Belt drive and bearing clamp of a camera's pan axis come together in this part, 12 a year. It lies on a housing with M4 threads at (±26, ±32) and 4 mm pins at (0, ±31) from the pan axis, and must hold down a bearing's outer ring, 47 mm outside and 41 mm inside, which is flush with the housing. A 39 mm pulley hub turns through the middle. The motor hangs below at (84, 0), with a 22 mm pilot and four M4 threads on a 60 mm circle at 45°; the belt must be tensioned by moving it. Two spacers with M3 studs stand at (0, ±66). The belt runs 14.5 mm above the housing; it drives with 227 N at peak torque, and its tension may double the pull on the shafts. A dome limits the radius to 129 mm.

A flat plate keeps motor and pan shaft parallel, since motor and housing both lie against its underside. It is milled from 6061-T6 so that dowel holes and motor slots are cut in one set-up.

The centre hole is 43 mm: 2 mm clear of the hub all round, and 2 mm of overlap on the bearing's outer ring without touching the inner one. The motor's pilot and screws sit in slots with 3 mm of travel for the belt. The pins take the belt's pull into the housing, so the screws only clamp.

The belt's pull acts 12 mm above the plate's middle: 2 x 227 x 12 = 5.4 N m. Beside the motor's pilot about 57 mm of width is left, and at 5 mm thickness that means 23 MPa.

The outline is a string drawn round the motor end, the housing's corners and two small ears for the spacers. It reaches 121 mm from the axis, inside the dome.

The part in build123d (millimetres):

```python
"""Pan deck."""

import math
from build123d import *

CLEARANCE = {3: 3.4, 4: 4.5, 6: 6.6}
HOUSING_R = 6
HOUSING_SCREWS = (52, 64)
HOUSING_DOWEL_AT = 31
DECK_T, DECK_HOLE, DECK_EAR_AT, DECK_EAR_R, DECK_MOTOR_R = 5, 43, 66, 8, 37
BELT_SLACK = 3
PAN_MOTOR_AT = 84
PAN_MOTOR_PILOT = 22
PAN_MOTOR_PCD = 60
DOWEL_PLAY = 0.05
UP = (0, 0, 1)
DOWN = (0, 0, -1)
BOTH = (1, -1)
CENTRED_DOWN = (Align.CENTER, Align.CENTER, Align.MAX)


def polar(r, angle):
    return r * math.cos(math.radians(angle)), r * math.sin(math.radians(angle))


def grid(dx, dy):
    return [(i * dx / 2, j * dy / 2) for i in BOTH for j in BOTH]


def ring(d, count, start=0):
    return [polar(d / 2, start + k * 360 / count) for k in range(count)]


def facing(way, *points):
    """Places at the points, with their z axis along way."""
    return [Plane(origin=p, z_dir=way).location for p in points]


def level(z, points, way=UP):
    return facing(way, *[(x, y, z) for x, y in points])


def bore(places, d, depth, lead_in=0):
    with Locations(*places):
        Cylinder(d / 2, depth, align=CENTRED_DOWN, mode=Mode.SUBTRACT)
        if lead_in:
            Cone(d / 2, d / 2 + lead_in, lead_in, align=CENTRED_DOWN, mode=Mode.SUBTRACT)


def hull(*circles):
    """The outline that a string takes round circles (x, y, r), given anticlockwise."""
    spans = []
    for (x0, y0, r0), (x1, y1, r1) in zip(circles, circles[1:] + circles[:1]):
        out = math.degrees(math.atan2(y1 - y0, x1 - x0) - math.acos((r0 - r1) / math.hypot(x1 - x0, y1 - y0)))
        spans.append((Vector(x0, y0) + polar(r0, out), Vector(x1, y1) + polar(r1, out), Vector(polar(1, out + 90))))
    with BuildSketch() as outline:
        with BuildLine():
            for (a, b, way), (c, _, _) in zip(spans, spans[1:] + spans[:1]):
                Line(a, b)
                TangentArc(b, c, tangent=way)
        make_face()
    return outline.sketch


DECK_DOWELS, DECK_EARS = ([(0, s * a) for s in BOTH] for a in (HOUSING_DOWEL_AT, DECK_EAR_AT))
PAN_MOTOR_HOLES = [(PAN_MOTOR_AT + x, y) for x, y in ring(PAN_MOTOR_PCD, 4, 45)]

with BuildPart() as deck:
    corners = [(-HOUSING_SCREWS[0] / 2, s * HOUSING_SCREWS[1] / 2, HOUSING_R) for s in BOTH]
    extrude(hull((PAN_MOTOR_AT, 0, DECK_MOTOR_R), (*DECK_EARS[0], DECK_EAR_R), *corners, (*DECK_EARS[1], DECK_EAR_R)), amount=DECK_T, dir=UP)
    bore(level(0, [(0, 0)], DOWN), DECK_HOLE, DECK_T)
    with BuildSketch():
        with Locations((PAN_MOTOR_AT, 0)):
            SlotCenterToCenter(BELT_SLACK, PAN_MOTOR_PILOT + 0.2)
        with Locations(PAN_MOTOR_HOLES):
            SlotCenterToCenter(BELT_SLACK, CLEARANCE[4])
    extrude(amount=DECK_T, mode=Mode.SUBTRACT)
    bore(level(0, grid(*HOUSING_SCREWS), DOWN), CLEARANCE[4], DECK_T)
    bore(level(0, DECK_DOWELS, DOWN), 4 + DOWEL_PLAY, DECK_T)
    bore(level(0, DECK_EARS, DOWN), 3, DECK_T)

result = deck.part
```
